- Datum: crossing of the plug axis (X, bushing at minus X) and the cable axis (Z, cable downward).
- This part screens the live joint inside a 15 kV elbow and latches the elbow to its bushing.
- Lug: 19.05 mm round, Z −68 to 8, with flats at X ±7 above Z −7.5. The cable below needs a 20 mm bore.
- Probe: 12.7 mm, seated at X −7. Its 7.5 mm end reaches X 12.5.
- Bushing socket, unstretched: 40.5 mm at X −112 to 31.5 mm at X −24. The latch bore is 28.5 mm at X −30. Release at 222 to 890 N.
- Earthed screen outside: 57.6 mm barrel, narrowing behind X −15 to 46.5 mm at its back, X 24.5; 48 mm leg. A test electrode faces the leg at X 22.5.
- Leave 8 mm of insulation everywhere, and 50 mm along the socket to X −112.
- Test voltages 42 kV and 95 kV impulse. 40,000 a year.

Air round the lug must carry no field, so this part has to be conductive and touch the lug. Conductive EPDM also gives the latch its stretch. It is compression moulded, because a gate scar on the live outside would concentrate the field. The mould's parting line crosses that outside too, so its flash must be trimmed and buffed flush.

An 18 mm pocket squeezes the lug's round sides by about 0.5 mm each. The leg runs to Z −92, 24 mm past the lug, so the crimp's end is screened too.

Outside, the 39 mm front leaves 9.3 mm of insulation, the 29 mm leg 9.5, and the electrode 8. The front starts at X −52, 60 mm from the socket's mouth. Outer edges are rounded, from 1.5 mm at the front to 11 mm at the back.

The locking ring has a 2.5 mm section radius and stands about 1.8 mm into the socket, shallow enough to strip off its core. Release force is to be tested. The probe passes through a 15 mm hole with a coned mouth.

CAD program (build123d, mm):

```python
"""Conductive insert."""

from functools import cache
from build123d import *

AXIS_HEIGHT = 192
MOUTH_X = -124
CABLE_BORE = 20
SCREEN_L = 25
SCREEN_Z = SCREEN_L - AXIS_HEIGHT
CUFF_DEPTH = 12
SOCKET_MOUTH_D, SOCKET_FLOOR_D, SOCKET_DEPTH = 40.5, 31.5, 88
LOCK_D, LOCK_DEPTH, LOCK_R = 28.5, 82, 2.5
SHOULDER_X = MOUTH_X + CUFF_DEPTH
FLOOR_X = SHOULDER_X + SOCKET_DEPTH
INSERT_FRONT_X, INSERT_BACK_X, INSERT_END_Z = -52, 15.5, -92
INSERT_FRONT_D, INSERT_BACK_D, INSERT_LEG_D = 39, 31, 29
POCKET_D, POCKET_Z = 18, -14  # grips the round sides of the lug, which keeps the insert live
PROBE_HOLE, PROBE_MOUTH_D, RECESS_D = 15, 19, 10  # clear of the probe and of its seat on the lug
LUG_TOP_Z = 8
PALM_T = 14
STUD_L = 19.5
RECESS_X = STUD_L - PALM_T / 2 + 0.6


def section(*corners, plane=Plane.XZ):
    """A closed outline; a corner's third number is its radius."""
    with BuildSketch(plane) as outline:
        Polygon(*[corner[:2] for corner in corners], align=None)
        for u, v, radius in (corner for corner in corners if len(corner) == 3):
            fillet(outline.vertices().sort_by_distance((u, v, 0))[0], radius)
    return outline.sketch.face()


@cache
def socket():
    """The room for the bushing's cone, with the locking ring."""
    with BuildPart() as room:
        revolve(section((SHOULDER_X, 0), (SHOULDER_X, SOCKET_MOUTH_D / 2), (FLOOR_X, SOCKET_FLOOR_D / 2, 1), (FLOOR_X, 0)), Axis.X)
        with Locations(Plane.YZ.offset(SHOULDER_X + LOCK_DEPTH)):
            Torus(LOCK_D / 2 + LOCK_R, LOCK_R, mode=Mode.SUBTRACT)
    return room.part


@cache
def insert_body():
    """The outside of the conductive insert; it is live, so its edges are round."""
    with BuildPart() as body:
        revolve(section((INSERT_FRONT_X, 0), (INSERT_FRONT_X, INSERT_FRONT_D / 2, 1.5), (FLOOR_X, INSERT_FRONT_D / 2, 30),
                        (INSERT_BACK_X, INSERT_BACK_D / 2, 11), (INSERT_BACK_X, 0)), Axis.X)
        revolve(section((0, 0), (INSERT_LEG_D / 2, 0), (INSERT_LEG_D / 2, INSERT_END_Z, 3.5), (0, INSERT_END_Z)), Axis.Z)
    return body.part


@cache
def lug_room():
    """The cable bore and the pocket that grips the lug; its end stops the lug in line with the probe."""
    with BuildPart() as room:
        revolve(section((0, SCREEN_Z), (CABLE_BORE / 2, SCREEN_Z), (CABLE_BORE / 2, POCKET_Z - 4), (POCKET_D / 2, POCKET_Z),
                        (POCKET_D / 2, LUG_TOP_Z, 1.5), (0, LUG_TOP_Z)), Axis.Z)
    return room.part


def probe_room():
    """The probe's way to the lug, with a coned mouth, and the recess behind the lug for its pilot."""
    with BuildPart() as room:
        revolve(section((FLOOR_X, 0), (FLOOR_X, PROBE_MOUTH_D / 2), (FLOOR_X + 4, PROBE_HOLE / 2), (0, PROBE_HOLE / 2),
                        (0, RECESS_D / 2), (RECESS_X, RECESS_D / 2, 1.5), (RECESS_X, 0)), Axis.X)
    return room.part


with BuildPart() as insert:
    add(insert_body())
    for room in (socket(), lug_room(), probe_room()):
        add(room, mode=Mode.SUBTRACT)

result = insert.part
```
